- Joins the roofs of a control box's front frame and rear hood, which meet edge to edge, and keeps the two edges level.
- Datum: the middle of the seam, on the underside of the roofs.
- Both roofs are painted steel, 1.5 mm thick. Each has two clearance holes for M4, 12 mm from the seam and 80 mm either side of the middle.
- The front frame is fitted first. The hood then closes the box, so its screws can only be turned from above, with no hand inside.
- The box is 310 mm wide and has a fan; dry air.
- Load: a hand leaning on one edge of the seam, 50 N.
- One a box, 120 a year.

Once the hood is on, nobody can hold a nut, so the threads must be captive. I use a flat strip below the seam with four M4 clinch nuts, pressed into 5.4 mm holes at ±80 and ±12 mm. Screws from above draw both roofs onto the same flat face, which levels them.

The strip is laser-cut from 2 mm galvanised sheet, which needs no paint inside the box. At 190 x 44 mm it leaves about 7 mm of metal between each hole and the long edge, so the sheet doesn't bulge when the nuts are pressed in. The corners are rounded to 4 mm, because wires pass nearby.

A hand on one edge bends it most at the middle of the seam, between screws 160 mm apart. Without any help from the roofs that is 50 x 160/4 = 2000 N mm. The section is 44 x 2²/6 = 29 mm³, so the stress is 68 MPa, about half of the 140 MPa at which even soft galvanised sheet yields. The strip dips by 0.7 mm at most there, and springs back.

The model, in FreeCAD:

```python
"""Roof strap. z = 0 is its underside, where the nuts are pressed in; its top, at z = 2, lies against the roofs, on the datum."""

import FreeCAD as App
import Part
from FreeCAD import Vector

SIDES = (-1, 1)
CLINCH = {3: (4.2, 6.3, 1.5), 4: (5.4, 7.9, 2)}  # shank, body, height


def both(x, ys):
    return [(side * x, y) for y in ys for side in SIDES]


STRAP_T, STRAP_X, STRAP_W, STRAP_SCREW_X, STRAP_SCREW_Y = 2, 95, 44, 80, 12  # it joins bezel and cover under the roof's seam

plate = Part.makeBox(2 * STRAP_X, STRAP_W, STRAP_T, Vector(-STRAP_X, -STRAP_W / 2, 0))
plate = plate.makeFillet(4, [e for e in plate.Edges if e.BoundBox.ZLength > STRAP_T / 2])

nuts = [
    Part.makeCylinder(CLINCH[4][0] / 2, STRAP_T, Vector(x, y, 0))
    for x, y in both(STRAP_SCREW_X, (-STRAP_SCREW_Y, STRAP_SCREW_Y))
]

result = plate.cut(nuts)
Part.show(result)
```
